Two signal looms leave a chamber that holds a 400 V plug and run on through an aluminium sleeve above a motor. This part shuts the sleeve's end, so that oil mist and loose parts stay on their own side.

- Sleeve's inside: a 19 mm round, centred 30.6 mm above the motor's axis, cut away underneath by a 22.7 mm radius about that axis; corners of 1.5 mm radius.
- Looms: two, each 2 mm thick, 4.4 mm apart, level with the round's centre. Their plugs, up to 9.5 mm wide, are already on when the bung is fitted.
- It sits 1 mm inside the sleeve's end and must stay there by itself.
- Oil mist, indoor temperatures.
- 400 a year.

A flat plug is enough here, since there is no pressure to hold. I cut it by laser from 2.5 mm NBR sheet: the rubber stands oil, and the odd outline costs nothing extra and needs no mould at 400 a year.

The outline follows the sleeve's inside but is 0.3 mm larger all round, so the round part measures 19.6 mm. That squeeze holds the bung in place and closes the edge.

Each loom gets a hole of its own, 2 mm, the same as the loom. As the sleeve presses the bung inward, the rubber closes on both. Separate holes also leave no open slit between the looms, as one shared hole would.

A plug up to 9.5 mm wide won't go through a 2 mm hole, though. So each hole has a straight cut, 6.6 mm long, sideways to the nearer edge of the round, through which its loom is laid in. A blade does this without taking rubber away, and the sleeve's squeeze shuts the cut again. The 2.4 mm of rubber between the holes keeps the bung in one piece.

The part in CadQuery (millimetres):

```python
"""Sleeve bung. Shuts the wire sleeve's front end, and so the room of the 400 V plug. Each hole takes one loom, laid in through a cut from the edge."""

import cadquery as cq

LOOM_D = 2
LOOM_X = 2.2
MOTOR_D = 42
WIRE_SLEEVE_D = 22
WIRE_SLEEVE_WALL = 1.5
WIRE_SLEEVE_AT = 30.6
BUNG_T, BUNG_SQUEEZE, BUNG_HOLES = 2.5, 0.3, [(side * LOOM_X, WIRE_SLEEVE_AT) for side in (-1, 1)]
BUNG_CUT_W = 0.05  # only so that the cut shows: it is made with a blade, which takes no rubber away

CAP_PLAY = 0.2


def wire_sleeve_section(length, inset=0):
    """A round with a saddle underneath, where it lies on the motor."""
    motor = cq.Workplane("XY").circle(MOTOR_D / 2 + CAP_PLAY + inset).extrude(length)
    return (
        cq.Workplane("XY")
        .center(0, WIRE_SLEEVE_AT)
        .circle(WIRE_SLEEVE_D / 2 - inset)
        .extrude(length)
        .cut(motor)
        .edges("|Z")
        .edges("<Y")
        .fillet(3 - inset)
    )


bung = (
    wire_sleeve_section(BUNG_T, WIRE_SLEEVE_WALL - BUNG_SQUEEZE)
    .faces(">Z")
    .workplane(origin=(0, 0, 0))
    .pushPoints(BUNG_HOLES)
    .hole(LOOM_D)
)
for x, y in BUNG_HOLES:  # a cut from each hole sideways out through the nearer edge
    reach = WIRE_SLEEVE_D / 2 if x > 0 else -WIRE_SLEEVE_D / 2
    bung = bung.cut(
        cq.Workplane("XY")
        .center(x + reach / 2, y)
        .rect(WIRE_SLEEVE_D / 2, BUNG_CUT_W)
        .extrude(BUNG_T)
    )

result = bung
```
